The operator's left hand guides a lifting arm by a pistol grip on a level 22 mm bar, and works four air valves with the thumb. The grip is fixed tipped 35° about the bar, its handle end down; up, down and forward here are the grip's own, as before it is tipped. From the bar's axis, the valves' 16 mm collars sit 52 mm up and 5 mm forward, at 27 mm pitch; their 12 mm bodies point down. Spring paddles over them are screwed on 64 mm up and 45 mm forward. Eight 4 mm tubes leave from beneath the valves toward the arm's middle. Two M5 screws, 70 mm apart, come up from below into the bar. Side guards take two 3.5 mm screws each, and a keeper plate two more. The hand may load the grip with 150 N. Dry hall, 60 a year.

Valve head, tube duct and handle want to be one piece, and the duct is a hollow no straight core could leave. At 60 a year a mould is out of the question anyway. I have it sintered in PA12 powder.

The head is 108 mm wide, for four valves at 27 mm. Each has a 12.5 mm bore with a 2 mm recess for its collar. Below them a gallery runs across the head with 4 mm end walls. It opens through a 20 mm mouth on the inner side, which lets out the tubes, and the loose powder after printing.

A step rises to 64 mm at the front for the paddles' roots. The bar's bore is 22.3 mm, to slide on. Pilot holes of 2.8 mm take the tapping screws.

The handle is oval and swells toward the palm. At its neck, 29 × 32 mm, 150 N acting 50 mm further out gives under 3 MPa.

CAD program (build123d, mm):

```python
"""Left grip."""

from collections import namedtuple
from build123d import *

GRIP_BAR_D = 22
LEFT_HEAD_W = 108
PADDLE_XS = (-40.5, -13.5, 13.5, 40.5)
PADDLE_Z = 64
PADDLE_ROOT = (35, 55)
PADDLE_SCREW = 45
HEAD_TOP = 52
BUTTON_Y = 5
BUTTON_D = 12
GALLERY_AT = (14, 27)
COLLAR_SEAT = (16, 2)
LEFT_KEEPER_BOLTS = (-27, 27)
THUMB_GUARD_BOLTS = [(-20, 45), (26, 45)]
LEFT_HEAD_BOLTS = (-35, 35)
GRIP_ROWS = [(-25, 34, 40, 29), (-50, 29, 32, 22), (-75, 31, 34, 11), (-100, 36, 38, -1), (-117, 35, 36, -9), (-128, 27, 28, -14), (-134, 10, 10, -16)]  # y, width, height, z
LOW = (Align.CENTER, Align.CENTER, Align.MIN)
Z = (0, 0, 1)
NZ = (0, 0, -1)
CLEAR = {3: 3.4, 4: 4.5, 5: 5.5, 6: 6.6, 8: 9, 10: 11, 12: 13.5, 16: 17.5}
POINT = 0.3  # a drill's point, in diameters
Bore = namedtuple("Bore", "kind at along d depth blind pitch")


def drilled(at, along, d, depth, blind=False):
    return Bore("drill", at, along, d, depth, blind, 0)


def pilot(hole):
    """Diameter and full depth of the drill that makes or prepares a hole."""
    if hole.kind == "tap":
        return round(hole.d - hole.pitch + 0.01, 1), hole.depth + 3 * hole.pitch * hole.blind
    if hole.kind == "ream":
        return round(2 * hole.d) / 2 - (0.2 if hole.d <= 13 else 0.5), hole.depth + 0.5 * hole.blind
    return hole.d, hole.depth


def cut_holes(holes):
    """Drills the holes into the part that is being built; threads stand at their major diameter."""
    for hole in holes:
        with Locations(Plane(hole.at, z_dir=hole.along)):
            Cylinder(hole.d / 2, hole.depth, align=LOW, mode=Mode.SUBTRACT)
            if hole.blind:
                d, depth = pilot(hole)
                Cylinder(d / 2, depth, align=LOW, mode=Mode.SUBTRACT)
                with Locations((0, 0, depth)):
                    Cone(d / 2, 0, POINT * d, align=LOW, mode=Mode.SUBTRACT)


def outline(*corners, plane=Plane.XY):
    """A sketch through corners (x, y) or (x, y, radius)."""
    with BuildSketch(plane) as sketch:
        area = sum(a[0] * b[1] - b[0] * a[1] for a, b in zip(corners, corners[1:] + corners[:1]))
        Polygon(*[c[:2] for c in corners][::1 if area > 0 else -1], align=None)
        for x, y, radius in (c for c in corners if len(c) > 2):
            fillet(sketch.vertices().sort_by_distance((x, y, 0))[0], radius)
    return sketch.sketch


width = LEFT_HEAD_W
buttons = PADDLE_XS
bolts = LEFT_HEAD_BOLTS
keeper_bolts = LEFT_KEEPER_BOLTS
inner_side = 1

with BuildPart() as grip:
    extrude(outline((PADDLE_ROOT[1], PADDLE_Z), (PADDLE_ROOT[0], PADDLE_Z), (PADDLE_ROOT[0], HEAD_TOP, 3), (-35, HEAD_TOP, 6), (-35, 0, 10), (-17, -18, 10), (17, -18, 10), (PADDLE_ROOT[1], 24, 14), plane=Plane.YZ), width / 2, both=True)
    for y, wide, high, z in GRIP_ROWS:
        with BuildSketch(Plane.XZ.offset(-y)):
            with Locations((0, z)):
                Ellipse(wide / 2, high / 2)
    loft()
    Cylinder(GRIP_BAR_D / 2 + 0.15, width, rotation=(0, 90, 0), mode=Mode.SUBTRACT)
    extrude(outline((-30, 15, 4), (36, 15, 4), (50, 28, 4), (50, 40, 4), (-30, 40, 4), plane=Plane.YZ), width / 2 - 4, both=True, mode=Mode.SUBTRACT)  # gallery for the tubes
    cut_holes([drilled((inner_side * width / 2, *GALLERY_AT), (-inner_side, 0, 0), 20, 5)])
    cut_holes([drilled((x, BUTTON_Y, HEAD_TOP), NZ, d + 0.5, depth) for x in buttons for d, depth in ((BUTTON_D, 20), COLLAR_SEAT)])
    cut_holes([drilled((x, PADDLE_SCREW, PADDLE_Z), NZ, 2.8, 13) for x in buttons] + [drilled((x, BUTTON_Y, HEAD_TOP), NZ, 2.8, 13) for x in keeper_bolts])
    cut_holes([drilled((s * width / 2, y, z), (-s, 0, 0), 2.8, 13) for s in (-1, 1) for y, z in THUMB_GUARD_BOLTS] + [drilled((x, 0, -18), Z, CLEAR[5], 10) for x in bolts])

result = grip.part
```
